Design the fixed elbow housing at the tip of a painting robot's forearm. Drive comes in along the forearm and leaves square to it, along J4. Measure from where the two axes cross.

- Forearm tip: face at 112, 148 across, eight M6 threads on a 132 circle and a 6 mm dowel at radius 66. Its 100 mm spigot reaches in to 50.3. A 90 mm bearing ring in it ends at 50 and is held through a 0.5 shim.
- J4 side: two bearings, 90 outside, from 44 to 64. A ring nut M94×1 holds them; its 108 rim starts at 71.3.
- Inside: two bevel gears, 83.5 across, meshing at the corner, with two smaller pairs nested within them. They must be reached for shimming, and run in grease that can be renewed.

A jam pushes with 1420 N at the J4 side. Solvent and overspray outside, IP65, low weight. 200 a year.

Two round legs, 116 across, meet at a right angle. An angled core forms the inside, which suits sand casting. A356 keeps the weight at the arm's tip low.

The outer corner is cut off at 45°. That opens the gear room toward the front faces of all six gears, under an oval lid on eight M3 screws. Bores of 86 and 85 clear the largest two by about 1 mm.

Toward the forearm a 148 flange, 11 thick, takes the screws and dowel. The 100 bore leaves 8 mm of wall and ends in a shoulder at 49.5, just where the shim needs it. Round the J4 bearings the wall is 13 mm. Their seat stops at a shoulder at 44 and ends outward in the M94 thread, with a relief groove. At the inner ends of the two seats less metal is left: 4.5 mm between the bearing seat and the 100 bore, and 3.3 and 3.6 mm from them to the lid's face.

Two M10 ports, one on each leg, let fresh grease push out the old. They are on opposite sides, so the grease has to cross the gear room, about 90 mm from mouth to mouth. On the same side they would be 28 mm apart with open room between them: fresh grease would take the short way out and the old would stay round the gears. A reamed 4 mm hole takes a zero gauge.

The model, in CadQuery:

```python
"""Wrist case."""

import math
import cadquery as cq

PITCH = {3: 0.5, 4: 0.7, 5: 0.8, 6: 1, 8: 1.25, 10: 1.5, 12: 1.75, 16: 2}
CLEAR = {3: 3.4, 4: 4.5, 5: 5.5, 6: 6.6, 8: 9, 10: 11, 12: 13.5, 20: 22}
LEAD_IN = 0.5
GAUGE_HOLE = (4, 5)  # reamed d, depth: at an axis's zero, the two pins of a gauge drop into one on each side of the joint

BEARING_T = 10  # 6814
CASE_FACE = 112
TIP_SEAT = (90, 50.3, 60)
TIP_SPIGOT = 100
CASE_D = 116
J4_THREAD = 94
CASE_OUT, CASE_FLANGE_D, CASE_FLANGE_T = 71, 148, 11
CASE_SHIM = (85, TIP_SPIGOT - 0.5, 0.5)  # bore, outside, thick: picked so that the case, seated on its flange, leaves the front bearing 0.02 at most
CASE_SHOULDER = TIP_SEAT[2] - BEARING_T - CASE_SHIM[2]
MITRE = -4 / math.sqrt(2)  # x and y of the mitre face's middle
MITRE_FACE = cq.Plane((MITRE, MITRE, 0), (-1, 1, 0), (-1, -1, 0))  # in each elbow the drive comes in along y and leaves along x
OVAL_POINTS = [(x, y) for u, v in [(22, 48), (61, 28)] for y in (-v, v) for x in (-u, u)]
FOREARM_FACE = cq.Plane((0, CASE_FACE, 0), (-1, 0, 0), (0, 1, 0))
J4_FACE = cq.Plane((CASE_OUT, 0, 0), (0, 1, 0), (1, 0, 0))
CASE_GROOVE = (J4_THREAD + 1, 64, 66)


def spun(corners):
    """The solid of revolution with corners (d, z) about z."""
    profile = cq.Workplane("XZ").polyline([(d / 2, z) for d, z in corners]).close()
    return profile.revolve(360, (0, 0, 0), (0, 1, 0)).val()


def bore(plane, steps):
    """A stepped bore, with its lead-ins; steps: (d, depth) from the mouth inward."""
    corners, top = [(0, 0)], 0
    for d, depth in steps:
        corners += [(d + 2 * LEAD_IN, -top), (d, -top - LEAD_IN), (d, -depth)]
        top = depth
    return spun(corners + [(0, -top)]).moved(plane.location)


def fine_holes(plane, points, d, depth, kind, head=None):
    """Tapped or reamed holes with their lead-in; the pilot runs on beyond. head: counterbore (d, depth)"""
    if kind == "tap":
        pilot, end = d - PITCH[d], depth + 2 * PITCH[d]
    else:
        pilot, end = d - 0.2, depth + 1
    top = head[1] if head else 0
    corners = [(0, 3), (head[0], 3), (head[0], -top)] if head else [(0, 0)]
    corners += [(d + 0.6, -top), (d, -top - 0.3), (d, -depth), (pilot, -depth), (pilot, -end), (0, -end - 0.18 * pilot)]
    tool = spun(corners)
    return cq.Workplane(plane).pushPoints(points).eachpoint(lambda loc: tool.moved(loc), True)


# Two round legs, along y and along x, with the outer corner cut off at 45 degrees
leg_in = (
    cq.Workplane("XZ", origin=(0, CASE_FACE, 0))
    .circle(CASE_D / 2)
    .extrude(CASE_FACE + CASE_D)
    .intersect(
        cq.Workplane("XY")
        .polyline([(MITRE, MITRE), (MITRE + 200, MITRE + 200), (MITRE - 200, MITRE + 200)])
        .close()
        .extrude(CASE_D, both=True)
    )
)
leg_out = (
    cq.Workplane("YZ", origin=(-CASE_D, 0, 0))
    .circle(CASE_D / 2)
    .extrude(CASE_D + CASE_OUT)
    .intersect(
        cq.Workplane("XY")
        .polyline([(MITRE, MITRE), (MITRE + 200, MITRE - 200), (MITRE + 200, MITRE + 200)])
        .close()
        .extrude(CASE_D, both=True)
    )
)
flange = cq.Workplane("XZ", origin=(0, CASE_FACE, 0)).circle(CASE_FLANGE_D / 2).extrude(CASE_FLANGE_T)
part = leg_in.union(leg_out).union(flange)

# forearm seat
part = part.cut(bore(FOREARM_FACE, [(TIP_SPIGOT, CASE_FACE - CASE_SHOULDER), (86, CASE_FACE)]))

# J4 bearing seat
part = part.cut(bore(J4_FACE, [(J4_THREAD, 7), (90, CASE_OUT - 44), (85, 125)]))
groove_d, groove_start, groove_end = CASE_GROOVE
part = part.cut(
    cq.Workplane("YZ", origin=(groove_start, 0, 0)).circle(groove_d / 2).extrude(groove_end - groove_start)
)

# wrist screws and dowel
part = part.cut(
    cq.Workplane("XZ", origin=(0, CASE_FACE, 0))
    .polarArray(132 / 2, 22.5, 360, 8)
    .circle(CLEAR[6] / 2)
    .extrude(CASE_FLANGE_T)
)
part = part.cut(fine_holes(FOREARM_FACE, [(-66, 0)], 6, CASE_FLANGE_T, "ream"))

# lid screws
part = part.cut(fine_holes(MITRE_FACE, OVAL_POINTS, 3, 6, "tap"))

# grease ports
# J4's leg, forearm's leg: on opposite sides, so that fresh grease crosses the gear room
top_face = cq.Plane((0, 0, CASE_D / 2), (1, 0, 0), (0, 0, 1))
bottom_face = cq.Plane((0, 0, -CASE_D / 2), (1, 0, 0), (0, 0, -1))
part = part.cut(fine_holes(top_face, [(20, 0)], 10, 15, "tap", (16, 2)))
part = part.cut(fine_holes(bottom_face, [(0, -20)], 10, 15, "tap", (16, 2)))

# zero gauge
gauge_d, gauge_depth = GAUGE_HOLE
gauge_at = CASE_D / 2 * math.cos(math.radians(45))
gauge_face = cq.Plane((56, gauge_at, gauge_at), (1, 0, 0), (0, 1, 1))
part = part.cut(cq.Workplane(gauge_face).circle(gauge_d / 2).extrude(-gauge_depth))

result = part
```
